The floor of a pallet wrapping robot's welded body carries two 38 kg batteries, the switchgear and the steering. From a datum at the machine's centreline and the mast's rear face (y forward), it lies between side walls at x = ±283, a front wall at y = 1,157 and a rear wall at y = 154.8, whose ends slant 23° forward from x = ±197. At (0, 1,095) a steering housing stands on it with four M8 screws on a 95 circle, at 45° to the axes. Its lower ball bearing, 62 outside, must rest on this part, a 38 mm collar enters from below, and up to 2.5 kN comes upward. Two M8 tie rods stand at (±45, 850), an M12 sensor must shift through 30° at radius 85 round the steering axis, from (1, 1,010) to (44, 1,022), and looms pass at (50, 460). M5 screws hold the charger at (-160, 240) and (-160, 460), the contactor at (80, 272) and (80, 348), the main fuse at (210, 278) and (210, 382), and the earth lead at (-255, 285). M4 screws hold the battery plug at (-30, 410) and (-10, 410) and, from below, a cable clip at (20.5, 890). The machine tends to tip backwards, so at least 50 kg is wanted here. 150 a year, indoors.

The weight decides the thickness. The outline has about 0.56 m², so 12.7 mm plate weighs 56 kg, while 9.5 mm would give only 42. I laser-cut it from S235, which welds to the walls, and leave 0.2 mm at the rear wall for fitting up.

Plate this thick takes threads directly: M8 for housing and tie rods, M5 and M4 for the switchgear, the earth and a cable clip. None of these needs a nut underneath.

The steering opening is 55 mm. That passes the 38 mm collar and leaves a ledge of 3.5 mm all round under the 62 mm bearing. The sensor gets a curved slot 13 wide, on the 85 radius, so two nuts can clamp it anywhere in its 30°. A 44 mm hole takes the looms with a grommet. The edges of outline and slot are broken by 0.3 mm.

The model, in FreeCAD:

```python
"""Deck."""

import math
import FreeCAD as App
import Part
from FreeCAD import Vector


def sin(degrees):
    return math.sin(math.radians(degrees))


def cos(degrees):
    return math.cos(math.radians(degrees))


def tan(degrees):
    return math.tan(math.radians(degrees))


def polar(radius, angle, centre=(0, 0)):
    return centre[0] + radius * cos(angle), centre[1] + radius * sin(angle)


GA11 = 3.04
PL5 = 4.76
PL13 = 12.7
FIT_UP = 0.2  # gap at a welded joint
EDGE_BREAK = 0.3  # brushed onto the outer sheets that are too large for the tumbler
WAY_D = 44  # holes for the looms, each with a grommet
BODY_X, FRONT_Y = 286, 1160  # half width
INNER_X = BODY_X - GA11
REAR_Y, CREASE_X, WING_ANGLE = 150, 198, 23
REAR_IN = REAR_Y + PL5
CLAMP_Y = 850
TIE_X = 45
CHARGER_AT, CONTACTOR_AT, FUSE_AT, PLUG_AT = (-160, 350), (80, 310), (210, 330), (-20, 410)
CHARGER_PITCH = 220
CONTACTOR_PITCH = 76
FUSE_PITCH = 104
PLUG_PITCH = 20
DECK_SCREWS = [(x, y + k * pitch / 2) for (x, y), pitch in ((CHARGER_AT, CHARGER_PITCH), (CONTACTOR_AT, CONTACTOR_PITCH), (FUSE_AT, FUSE_PITCH)) for k in (-1, 1)]
PLUG_SCREWS = [(PLUG_AT[0] + k * PLUG_PITCH / 2, PLUG_AT[1]) for k in (-1, 1)]
DECK_WAY = (50, 460)  # cable way
EARTH_AT = (-255, 285)  # earth screw in the deck
KINGPIN_Y = FRONT_Y - 65
LOCK_IN = 54
HEADING = 90 - LOCK_IN
LOBE = (-130, -60)
KING_HOLE = 55
KING_PCD = 95
KING_BOLTS = [polar(KING_PCD / 2, a, (0, KINGPIN_Y)) for a in (45, 135, 225, 315)]
CORNER_REACH, CORNER_SLOT, CORNER_RANGE = 85, 13, (5, 35)  # the corner sensor slides in a slot, between two nuts; its range is in degrees of steering
DECK_CLIP = (10, KINGPIN_Y - 205)
CLIP_REACH = 10.5


def drill(sheet, d, depth, spots):
    """Holes that start at the spots. One of a thread's nominal size is tapped."""
    return sheet.cut([Part.makeCylinder(d / 2, depth, Vector(*spot, 0)) for spot in spots])


def break_cut_edges(sheet, size):
    """Chamfers a sheet's outline and cut-outs on both its sides; round holes stay square."""
    rims = [e for e in sheet.Edges if e.BoundBox.ZLength < 0.01 and not e.isClosed()]
    return sheet.makeChamfer(size, rims)


def slab(points, thickness):
    corners = [Vector(*p, 0) for p in points]
    return Part.Face(Part.makePolygon(corners + corners[:1])).extrude(Vector(0, 0, thickness))


def arc_slot(centre, reach, width, start, end, depth):
    """A slot with round ends, along an arc from start to end."""
    r = width / 2

    def on_arc(radius, angle):
        return Vector(*polar(radius, angle, centre), 0)

    first, last = polar(reach, start, centre), polar(reach, end, centre)
    middle = (start + end) / 2
    arcs = [
        Part.Arc(on_arc(reach + r, start), on_arc(reach + r, middle), on_arc(reach + r, end)),
        Part.Arc(on_arc(reach + r, end), Vector(*polar(r, end + 90, last), 0), on_arc(reach - r, end)),
        Part.Arc(on_arc(reach - r, end), on_arc(reach - r, middle), on_arc(reach - r, start)),
        Part.Arc(on_arc(reach - r, start), Vector(*polar(r, start - 90, first), 0), on_arc(reach + r, start)),
    ]
    return Part.Face(Part.Wire([arc.toShape() for arc in arcs])).extrude(Vector(0, 0, depth))


crease, y = CREASE_X - PL5 * tan(WING_ANGLE / 2), REAR_IN + FIT_UP
half = [(crease, y), (INNER_X, y + (INNER_X - crease) * tan(WING_ANGLE)), (INNER_X, FRONT_Y - GA11)]
deck = slab(half + [(-x, y) for x, y in half[::-1]], PL13)
deck = drill(deck, KING_HOLE, PL13, [(0, KINGPIN_Y)])
deck = drill(deck, 8, PL13, [*KING_BOLTS, (-TIE_X, CLAMP_Y), (TIE_X, CLAMP_Y)])
deck = drill(deck, 5, PL13, [*DECK_SCREWS, EARTH_AT])
deck = drill(deck, 4, PL13, [*PLUG_SCREWS, (DECK_CLIP[0] + CLIP_REACH, DECK_CLIP[1])])
slot_start, slot_end = [HEADING + LOBE[0] + a for a in CORNER_RANGE]
deck = deck.cut(arc_slot((0, KINGPIN_Y), CORNER_REACH, CORNER_SLOT, slot_start, slot_end, PL13))
deck = drill(deck, WAY_D, PL13, [DECK_WAY])
deck = break_cut_edges(deck, EDGE_BREAK)

result = deck
Part.show(result)
```
